This part spans two side walls 407 mm apart and carries the linear axis of an optical plate reader, whose 1.5 kg hang about 40 mm in front of it and whose light beams, 71.5 mm in front, should sag less than 0.1 mm. With x from the left wall and z from the bench, its front face takes a 12 mm rail on six M3 screws from x 63.7 at 50 mm pitch, z 161; a stop (M3; 328.4, 151); a switch (M3; 21.2 and 36.2, 142); an idler (M5; 10.2, 130); and a motor mount (two M4; 366.2, 130 ± 15.5) that shifts 1.5 mm either way along x. M3 screws come through each wall at z 141 and 171, 3 mm behind that face; the rear cover stands 5 mm behind it up to z 105.5 and then leans back 0.52 mm per mm, and 200 are built yearly.

Sag at the light beams decides the thickness. The overhanging reader twists the part with 15 N × 40 mm = 600 N mm, half to each wall. A plate 68.5 mm high and 6 mm thick turns 300 × 203/(26,000 × 4,932) = 0.0005 rad, which is 0.03 mm at the beams. At 3 mm it would be eight times as much, over the limit.

Six millimetres also puts the wall screws in the middle of the end faces, with 1.5 mm of metal on each side of the M3 threads. These run 8 mm deep.

The plate is laser-cut from aluminium 6061-T6, drilled and tapped in a jig, and anodised. The motor's two holes are slots, so the belt can be tensioned from behind. The lower edge lies at z 109.5, where the leaning cover is 7.1 mm behind the front face and leaves 1.1 mm. An edge at z 107.5 would have practically no clearance: 0.05 mm, which the cover's paint alone can fill, while a bent sheet easily strays by 0.5 mm. The plate could then keep the cover from seating. The head of the motor's lower screw, which stands 2.2 mm out behind the plate, comes nearest to the cover and clears it by 0.6 mm.

The part in CadQuery (millimetres):

```python
"""Reader bridge. The left wall is at x = -197, the front face at y = 243, and z counts from the bench."""

import math
import cadquery as cq

pitch = {2: 0.4, 2.5: 0.45, 3: 0.5, 4: 0.7, 5: 0.8, 6: 1.0}
clear = {2: 2.4, 2.5: 2.9, 3: 3.4, 4: 4.5, 5: 5.5, 6: 6.6}
left_x = -197
right_x = 210
guides = {7: (7, 4.8, 15, 2, 2.3, 17, 22.5, 8, (8, 12)), 9: (9, 6.5, 20, 3, 3.5, 20, 28.9, 10, (10, 15)), 12: (12, 8, 25, 3, 4.5, 27, 45.4, 13, (20, 20))}
motor_square = 31
belt_drop = 31
mount_shift = 1.5
buffer_d = 8
sensor_drop = 19
sensor_span = 15
reader_x, reader_range, bridge_y, bridge_z, bridge_t = -171.3, (0, 276), 243, (109.5, 178), 6  # the lower edge clears the leaning rear cover by 1.1
bridge_screws, reader_rail_z = (141, 171), 161


def pattern(w, h, middle=(0, 0)):
    """The corners of a rectangular hole pattern; two holes if it has no width or no height."""
    return sorted({(middle[0] + i * w / 2, middle[1] + j * h / 2) for i in (-1, 1) for j in (-1, 1)})


def tapped(body, x, way, spots, thread, depth):
    """Blind threads, with the core hole drilled three pitches deeper."""
    wall = cq.Workplane("YZ", origin=(x, 0, 0)).pushPoints(spots)
    thread_holes = wall.circle(thread / 2).extrude(way * depth)
    core_holes = wall.circle((thread - pitch[thread]) / 2).extrude(way * (depth + 3 * pitch[thread]))
    return body.cut(thread_holes).cut(core_holes)


def belt_axis(origin, travel, motor, idler, home_end):
    """The saddle's lug covers the home switch over the last 9 of the travel, at its end 0 or 1."""
    reach = guides[12][6] / 2
    ends = (travel[0] - reach, travel[1] + reach)
    length = 2 * math.floor((ends[1] - ends[0]) / 2 - 1)
    return dict(origin=origin, middle=sum(ends) / 2, length=length, motor=motor, idler=idler,
                buffers=[(ends[0] - buffer_d / 2, -10), (ends[1] + buffer_d / 2, -10)], home=(travel[home_end] + (-3 if home_end else 3), -sensor_drop))


reader = belt_axis((reader_x, bridge_y, reader_rail_z), reader_range, 340.5, -15.5, 0)
reader["buffers"].pop(0)  # at this end a pad on the wall stops it


def rail_holes(size, length):
    step = guides[size][2]
    count = int((length - 8) // step) + 1
    return [(k - (count - 1) / 2) * step for k in range(count)]


def rail_screws(size, length, middle, block_at, every=2):
    """Every so many of the holes that the block leaves open, and the last."""
    spots = [middle + x for x in rail_holes(size, length) if abs(middle + x - block_at) > guides[size][6] / 2 + 3.5]
    return sorted({*spots[::every], spots[-1]})


def axis_holes(body, axis, t):
    """The holes that a belt axis needs in its plate; the motor mount's are slots."""
    front = cq.Workplane("XZ", origin=axis["origin"])
    threads = [(x, 0) for x in rail_screws(12, axis["length"], axis["middle"], 0)] + axis["buffers"] + pattern(sensor_span, 0, axis["home"])
    screws = front.pushPoints(threads).circle(3 / 2).extrude(-t)
    idler = front.pushPoints([(axis["idler"], -belt_drop)]).circle(clear[5] / 2).extrude(-t)
    slots = (
        front.pushPoints(pattern(0, motor_square, (axis["motor"], -belt_drop)))
        .slot2D(2 * mount_shift + clear[4], clear[4])
        .extrude(-t)
    )
    return body.cut(screws).cut(idler).cut(slots)


def make_reader_bridge():
    bridge = cq.Workplane("XY", origin=(left_x, bridge_y, bridge_z[0])).box(
        right_x - left_x, bridge_t, bridge_z[1] - bridge_z[0], centered=False
    )
    bridge = axis_holes(bridge, reader, bridge_t)
    for x, way in ((left_x, 1), (right_x, -1)):
        bridge = tapped(bridge, x, way, [(bridge_y + bridge_t / 2, z) for z in bridge_screws], 3, 8)
    return bridge


result = make_reader_bridge()
```
